At both ends of a ball-guided carriage, 3,000 pieces a year turn the 6.35 mm guide balls round, pass grease to them and to the ball nut, and carry a 1.5 mm rubber wiper with its plate. In the carriage's end face, measured from the rail's foot, the tracks lie at x = ±30.25, z = 24 mm and the 6.8 mm return bores at x = ±19.25; peg holes of 3 mm are at (±25, 40) and M3 threads at (±21, 32) and (±14.5, 19), and a 15 mm screw passes at z = 32, through the ball nut's 20 mm mouth. A half-round guide of 4 mm radius, 8.8 mm high, forms the inside of each ball turn; the rail's walls stand at x = ±31, an M4 nipple goes in at (17, 40), and a bumper strikes at (-25.5, 40.5) or, at the other end, over a plug in the nipple's place.

Each ball has to swing through a half circle of 5.5 mm radius. Machining that channel 6,000 times a year would be slow; in a mould it comes free, open toward the carriage. Acetal is slippery and quiet under the balls.

A lip 5.9 mm across reaches into the rail's track and scoops the balls off it. Two tapered 2.9 mm pegs line the turns up with the carriage's tracks and bores.

The cap is 12.5 mm deep and hollow from outside, with 2 mm walls, a 2.5 mm floor and 0.6 degrees of draft, so it cools evenly. Bosses carry the screws and back up the bumper. The screw bosses stand 1.3 mm proud and stop the plate before the 1.5 mm wiper is crushed. Grease runs from the nipple through a groove 1.6 mm wide in the joint face, round under the screw; 0.6 mm branches meter the near turn and the nut.

CAD program (build123d, mm):

```python
"""End cap."""

import math
from build123d import *

AXIS = 32  # screw above the rail's foot
PITCH = {2.5: 0.45, 3: 0.5, 4: 0.7, 5: 0.8, 6: 1}  # ISO coarse threads
CLEAR = {2.5: 2.9, 3: 3.4, 4: 4.5, 5: 5.5, 6: 6.6}
COS_30 = math.cos(math.radians(30))
FORE = (0, -1, 0)
AFT = (0, 1, 0)
TRACK_X, TRACK_Z = 30.25, 24
TURN_R, RETURN_D = 5.5, 6.8
TURN_X = TRACK_X - TURN_R
GUIDE_R, GUIDE_H, GUIDE_GRIP = 4, 8.8, 0.06  # return guide, tight in the cap
BODY_W = 59
BODY_LOW = 15
DECK = 45
NUT_BORE = 17
CAP_T, CAP_WALL, CAP_FLOOR, CAP_STEP, CAP_BORE, DRAFT = 12.5, 2, 2.5, 18, 16, 0.6
CAP_SCREWS = [(s * x, z) for s in (-1, 1) for x, z in ((21, AXIS), (14.5, 19))]
BOSS_D = 6.6
PORT_DEPTH = 9.5
SCOOP_D, SCOOP_FROM, SCOOP_TO = 5.9, 3.5, 10  # lip that lifts the balls off the track
PEGS = [(s * 25, 40) for s in (-1, 1)]
PEG_D = 2.9
PEG_L = 2.5
PRY_X, PRY_W, PRY_DEPTH = -3.5, 5.5, 0.8  # notch in the seam, to lever the cap off
PORT, PORT_D, PORT_BOSS = (17, 40), 4, 7.6
DUCT_W, DUCT_FINE, DUCT_DEPTH, DUCT_R, DUCT_X = 1.6, 0.6, 1, 12.5, 16.5  # grease channel
WIPER_SEAT = 1.3
NEAR_BUMPER = (-25.5, 40.5)
ON_FLOOR = (Align.CENTER, Align.CENTER, Align.MIN)


def mirrored(half):
    return half + [(-x, z) for x, z in reversed(half)]


def at_y(places, y):
    return [(x, y, z) for x, z in places]


def holes(places, along, d, depth):
    with Locations(*[Plane(p, z_dir=along) for p in places]):
        Cylinder(d / 2, depth, align=ON_FLOOR, mode=Mode.SUBTRACT)


def tapers(places, along, d, end, depth):
    with Locations(*[Plane(p, z_dir=along) for p in places]):
        Cone(d / 2, end / 2, depth, align=ON_FLOOR, mode=Mode.SUBTRACT)


def ball_turn(grow=0):
    """The room in which the balls turn round the return guide, about its own axis z."""
    with BuildPart() as turn:
        with BuildSketch(Plane.XZ):
            with Locations((TURN_R, 0)):
                Circle(RETURN_D / 2 + grow)
            Rectangle(TURN_R, RETURN_D + 2 * grow, align=(Align.MIN, Align.CENTER))
            Rectangle(GUIDE_R - GUIDE_GRIP / 2, GUIDE_H - GUIDE_GRIP, align=(Align.MIN, Align.CENTER))
            split(bisect_by=Plane.YZ)
        revolve(axis=Axis.Z, revolution_arc=-180)
    return turn.part


TURNS = [(s * TURN_X, 0, TRACK_Z) for s in (-1, 1)]


def grease_duct():
    """From the port, round under the screw, to the far ball turn; fine branches meter the near turn and the nut."""
    x, z = DUCT_R * COS_30, AXIS - DUCT_R / 2
    with BuildPart() as duct:
        with BuildSketch(Plane.XZ):
            with BuildLine():
                Line(PORT, (DUCT_R, AXIS))
                ThreePointArc((DUCT_R, AXIS), (0, AXIS - DUCT_R), (-x, z))
                Line((-x, z), (-DUCT_X, TRACK_Z))
            trace(line_width=DUCT_W)
            with BuildLine():
                Line((x, z), (DUCT_X, TRACK_Z))
                Line((0, AXIS - DUCT_R), (0, AXIS - NUT_BORE / 2))
            trace(line_width=DUCT_FINE)
            with Locations((DUCT_R, AXIS), (-x, z)):
                Circle(DUCT_W / 2)
        extrude(amount=DUCT_DEPTH)
    return duct.part


half, step = BODY_W / 2, CAP_STEP - BODY_LOW
with BuildSketch() as outline:
    Polygon(*mirrored([(CAP_STEP, BODY_LOW), (CAP_STEP + step, CAP_STEP), (half, CAP_STEP), (half, DECK)]), align=None)
with BuildPart() as hollow:
    with BuildSketch(Plane.XZ.offset(CAP_T)):
        offset(outline.sketch, -CAP_WALL, kind=Kind.INTERSECTION)
    extrude(amount=CAP_FLOOR - CAP_T, taper=DRAFT)
    with Locations(*TURNS):
        add(ball_turn(CAP_WALL), mode=Mode.SUBTRACT)
    for places, d in (([*CAP_SCREWS, NEAR_BUMPER], BOSS_D), ([PORT], PORT_BOSS)):  # each bumper strikes over a boss
        with Locations(*[Plane(p, z_dir=FORE) for p in at_y(places, 0)]):
            Cone(d / 2 + 0.15, d / 2, CAP_T, align=ON_FLOOR, mode=Mode.SUBTRACT)
with BuildPart() as cap:
    with BuildSketch(Plane.XZ):
        add(outline.sketch)
    extrude(amount=CAP_T, taper=DRAFT)
    with Locations(*[Plane((s * TRACK_X, -SCOOP_FROM, TRACK_Z), z_dir=FORE) for s in (-1, 1)]):
        Cone(SCOOP_D / 2, SCOOP_D / 2 - 0.1, SCOOP_TO - SCOOP_FROM, align=ON_FLOOR)
    with Locations(*[Plane(p, z_dir=AFT) for p in at_y(PEGS, 0)]):
        Cone(PEG_D / 2, PEG_D / 2 - 0.03, PEG_L, align=ON_FLOOR)
    with Locations((PRY_X, 0, DECK)):
        Box(PRY_W, 2 * PRY_DEPTH, 2 * PRY_DEPTH, mode=Mode.SUBTRACT)
    add([hollow.part, grease_duct()], mode=Mode.SUBTRACT)
    with Locations(*[Plane(p, z_dir=FORE) for p in at_y(CAP_SCREWS, -CAP_T)]):
        Cylinder(BOSS_D / 2, WIPER_SEAT, align=ON_FLOOR)
    tapers(at_y([NEAR_BUMPER], -CAP_FLOOR), FORE, CLEAR[3], CLEAR[3] + 0.3, CAP_T - CAP_FLOOR)
    with Locations(*TURNS):
        add(ball_turn(), mode=Mode.SUBTRACT)
    holes([(0, 0, AXIS)], FORE, CAP_BORE, CAP_T)
    tapers(at_y(CAP_SCREWS, 0), FORE, CLEAR[3] - 0.2, CLEAR[3] + 0.1, CAP_T + WIPER_SEAT)
    holes(at_y([PORT], 0), FORE, PORT_D - PITCH[PORT_D], CAP_T)
    holes(at_y([PORT], -CAP_T), AFT, PORT_D, PORT_DEPTH)

result = cap.part
```
